- What it is for: the tail wing of a toy racer, which also ties the tops of two upright side plates together.
- Datum: the point midway between the plates' tabs, on the wing's underside. The wing slopes up to the rear at 22°, and the datum is 51.6 mm above the floor.
- Tabs: one on each plate, 10 mm long up the slope, 2 mm thick and 2 mm high, square to the wing; their centres are 44 mm apart.
- Motor: a can of Ø24.4 lies across the car below, its axis 22.2 mm down the slope and 9.6 mm under the plane of the underside. It must not be touched.
- Limits: 95 mm across, 75 mm above the floor.
- Loads: handling only. A child presses it on last, without glue.
- Quantity: 20,000 a year.

One flat plate does both jobs, so I cut it by laser from 2 mm plywood, which ends flush with the tabs. Two slots, 9.9 mm long, squeeze the 10 mm tabs and need no other fastening.

The motor decides where the wing begins. Its front edge lies 13.5 mm down the slope from the tabs, which leaves 0.8 mm to the can; 1.3 mm further forward it would touch. Behind the tabs it runs 30 mm up the slope, so its top is 65 mm above the floor.

It widens from 61 mm in front to 85 mm at the tips, and the rear edge is notched on each side of its middle for a racer's outline. Four windows lighten it and leave at least 4 mm of wood to the outer edges. The beam's cut is only about 0.2 mm wide, so it makes the five 1 mm pinholes in the same pass, with no drilling.

The part in CadQuery (millimetres):

```python
"""Spoiler.

x points across, y up the slope and z out of the upper face. The origin lies on the underside,
at the middle of the front edge; the brief's datum is at y = 13.5.
"""

import cadquery as cq

PLY = 2
GRIP = 0.1  # a slot is this much shorter than its tab, and as wide as the sheet; a trial cut sets both for each batch
TAB = 10  # side plates and spoiler
REAR_Y = 21
SPOILER_TAB_AT = 13.5
SPOILER = [(0, 0), (30.7, 0), (42.5, 16), (42.5, 43.5), (36, 43.5), (29.5, 31), (0, 43.5)]
SPOILER_WINDOWS = ([(0, 4), (16, 12), (16, 17.8), (0, 9.5)],
                   [(0, 30.7), (16, 22.3), (16, 28), (0, 36.7)],
                   [(31, 10), (38.3, 20), (38.3, 32), (31, 22)])
PINHOLE, PINHOLE_PITCH, PINHOLE_ROWS = 1, 4.5, ((23, 3), (14, 2))  # rows: place, count


spoiler = cq.Workplane("XY").polyline(SPOILER).close().extrude(PLY)
for window in SPOILER_WINDOWS:
    spoiler = spoiler.cut(cq.Workplane("XY").polyline(window).close().extrude(PLY))
spoiler = spoiler.cut(
    cq.Workplane("XY")
    .center(REAR_Y + PLY / 2, SPOILER_TAB_AT)
    .rect(PLY, TAB - GRIP)
    .extrude(PLY)
)
spoiler = spoiler.mirror("YZ", union=True)
for place, count in PINHOLE_ROWS:
    spoiler = spoiler.cut(
        cq.Workplane("XY")
        .center(0, place)
        .rarray(PINHOLE_PITCH, 1, count, 1)
        .circle(PINHOLE / 2)
        .extrude(PLY)
    )

result = spoiler
```
